Up to 4.5 A passes from a header post to an 18 AWG wire through this crimped terminal. Dimensions in mm: depth from the housing's mating face, height down from the cavity roof.
- The cavity is 3.1 × 3.8, widening slightly to the rear. Its front wall ends at 1.0 and the housing at 14.
- The post is 1.14 square and reaches 8 in. It lies in a groove whose floor is 4.3 down, so its upper face is 3.16 down.
- A window 1.8 wide in the roof ends at 6.7 and offers a catch edge.
- The wire is 2.1 over its insulation and is tugged with 15 N.
- A few matings, indoors at 15 to 35 °C; the harness is rated for -20 to 80 °C.
- 9,000 a year.

The housing supports the post from below, so one spring pressing from above is enough. I stamp the terminal from 0.3 phosphor bronze. A flat plate runs forward under the roof, and a leaf 2.2 wide folds back beneath it. Its crest meets the post about 6 in and is pushed back about 0.5. I estimate 2.5 N, to be tested.

The fold stops against the front wall. A lance 1.3 wide and 0.48 proud springs into the window and bears on 1.3 × 0.3 = 0.39 mm², 38 MPa at 15 N.

Cutting the lance free leaves 0.6 of plate each side. Together that is 0.36 mm², or 12.5 A/mm² at 4.5 A over a few millimetres, so temperature rise needs a test.

Behind the plate a box 3.0 × 3.75 centres the terminal. A U channel joins it to separate crimps for strands and insulation. Tin suits the few matings.

CAD program (FreeCAD, mm):

```python
"""Socket terminal.

y = 0 is the wire end, 13.8 from the housing's mating face; the nose points to -y.
It lies upside down: its back, on z = 0, faces the cavity roof, so +z is down in the housing.
"""

import FreeCAD as App
import Part
from FreeCAD import Vector
from math import copysign, radians

POWER_T = 0.3
POWER_W = 3.0
BEND_R = 2
CHANNEL_H = 4
CHANNEL_FROM = 16.5
BARRELS = [(0, 4, [(1.3, 90, 2), (3, 80, 2), (0.2, 0, 0)]),  # insulation crimp: from, to, half section, in thicknesses
           (6.5, 14, [(1.3, 90, 1), (0.7, 150, 0.55), (0.8, 0, 0)])]  # conductor crimp, without its serrations
FLARES = (20, 0)  # of their wings before crimping
SOCKET_BOX, SOCKET_BOX_H, SOCKET_PLATE = (5.0, 5.8), 3.75, (6.1, 11.5)
SOCKET_LANCE_W, SOCKET_LANCE_AT, LANCE_GAP, SOCKET_LANCE = 1.3, 10.9, 0.25, [(0.05, -8, 0.6), (3.4, 0, 0)]
SOCKET_LEAF_W, SOCKET_LEAF = 2.2, [(0.1, 90, 0.9), (0.35, 76, 0.9), (3.9, 45, 0.9), (0.8, 0, 0)]  # 2.5 N on the post


def section(start, way, legs, t):
    """The edge of a bent strip whose middle line leaves start along way, which is level."""
    across = way.cross(Vector(0, 0, 1))
    at, low, high = start, [], []
    for length, angle, radius in legs:
        normal = across.cross(way)
        up = normal * (t / 2)
        if length:
            to = at + way * length
            low.append(Part.LineSegment(at - up, to - up))
            high.append(Part.LineSegment(to + up, at + up))
            at = to
        if angle:
            centre = at + normal * copysign(radius + t / 2, angle)
            half, full = App.Rotation(across, angle / 2), App.Rotation(across, angle)
            spoke = at - centre
            a, b = spoke - up, spoke + up
            low.append(Part.Arc(centre + a, centre + half.multVec(a), centre + full.multVec(a)))
            high.append(Part.Arc(centre + full.multVec(b), centre + half.multVec(b), centre + b))
            at, way = centre + full.multVec(spoke), full.multVec(way)
    tip = Part.LineSegment(low[-1].EndPoint, high[-1].StartPoint)
    root = Part.LineSegment(high[0].EndPoint, low[0].StartPoint)
    return Part.Wire([edge.toShape() for edge in [*low, tip, *high[::-1], root]])


def strip(start, way, legs, t, width):
    """A bent strip; half its width lies on each side of start."""
    across = way.cross(Vector(0, 0, 1))
    edge = section(start - across * (width / 2), way, legs, t)
    return Part.Face(edge).extrude(across * width)


def channel(t, width, height):
    """The legs of half a U section."""
    corner = (BEND_R + 1) * t
    return [(width / 2 - corner, 90, BEND_R * t), (height - corner, 0, 0)]


def unrolled(legs, t):
    return sum(length + radians(abs(angle)) * (radius + t / 2) for length, angle, radius in legs)


def wings(t, width, crimped):
    """From, to and half section of the two crimp barrels."""
    for (start, end, legs), flare in zip(BARRELS, FLARES):
        shut = [(n * t, angle, r * t) for n, angle, r in legs]
        floor, (upright, _, _) = channel(t, width, CHANNEL_H * t)
        foot = [floor, (upright, -flare, BEND_R * t)]
        yield start * t, end * t, shut if crimped else [*foot, (unrolled(shut, t) - unrolled(foot, t), 0, 0)]


def wall(t, start, end, legs):
    """A length of a terminal's +x wall, from the floor's edge on."""
    (floor, angle, radius), *rest = legs
    middle = Vector(floor, -(start + end) / 2, t / 2)
    return strip(middle, Vector(1, 0, 0), [(0, angle, radius), *rest], t, end - start)


def terminal_back(t, width, box, height, crimped):
    """The +x half of the terminal behind its plate: one channel that carries two crimp barrels and the box that fills the cavity."""
    low = channel(t, width, CHANNEL_H * t)
    runs = [*wings(t, width, crimped), (CHANNEL_FROM * t, box[0], low)]

    outline = [Vector(legs[0][0], -y, 0) for start, end, legs in runs for y in (start, end)]
    outline += [Vector(low[0][0], -box[1], 0), Vector(0, -box[1], 0), Vector(0, 0, 0)]
    floor = Part.Face(Part.makePolygon(outline + outline[:1])).extrude(Vector(0, 0, t))

    walls = [wall(t, *run) for run in runs]
    walls.append(wall(t, *box, channel(t, width, height)))

    for (_, end, legs), (reach, _, next_legs) in zip(runs, runs[1:]):  # the crimper draws the channel in toward each barrel
        ends = []
        for y, (foot, angle, radius) in ((end, legs[0]), (reach, next_legs[0])):
            upright = [(0, angle, radius), (CHANNEL_H * t - t - radius, 0, 0)]
            ends.append(section(Vector(foot, -y, t / 2), Vector(1, 0, 0), upright, t))
        walls.append(Part.makeLoft(ends, True, True))
    return floor.multiFuse(walls)


crimped = True

t = POWER_T
# the channel's floor runs on as a plate with a lance, and a leaf that is folded back over it
back = terminal_back(t, POWER_W, SOCKET_BOX, SOCKET_BOX_H, crimped)

neck_w = POWER_W - 2 * (BEND_R + 1) * t
neck = Part.makeBox(neck_w, SOCKET_PLATE[0] - SOCKET_BOX[1], t, Vector(-neck_w / 2, -SOCKET_PLATE[0], 0))
plate = Part.makeBox(POWER_W, SOCKET_PLATE[1] - SOCKET_PLATE[0], t, Vector(-POWER_W / 2, -SOCKET_PLATE[1], 0))
window_w = SOCKET_LANCE_W + 2 * LANCE_GAP
window = Part.makeBox(window_w, unrolled(SOCKET_LANCE, t) + LANCE_GAP, t, Vector(-window_w / 2, -SOCKET_LANCE_AT, 0))
plate = plate.cut(window)

lance = strip(Vector(0, -SOCKET_LANCE_AT, t / 2), Vector(0, 1, 0), SOCKET_LANCE, t, SOCKET_LANCE_W)
leaf = strip(Vector(0, -SOCKET_PLATE[1], t / 2), Vector(0, -1, 0), SOCKET_LEAF, t, SOCKET_LEAF_W)

other_half = back.mirror(Vector(0, 0, 0), Vector(1, 0, 0))
result = back.multiFuse([other_half, neck, plate, lance, leaf]).removeSplitter()
Part.show(result)
```
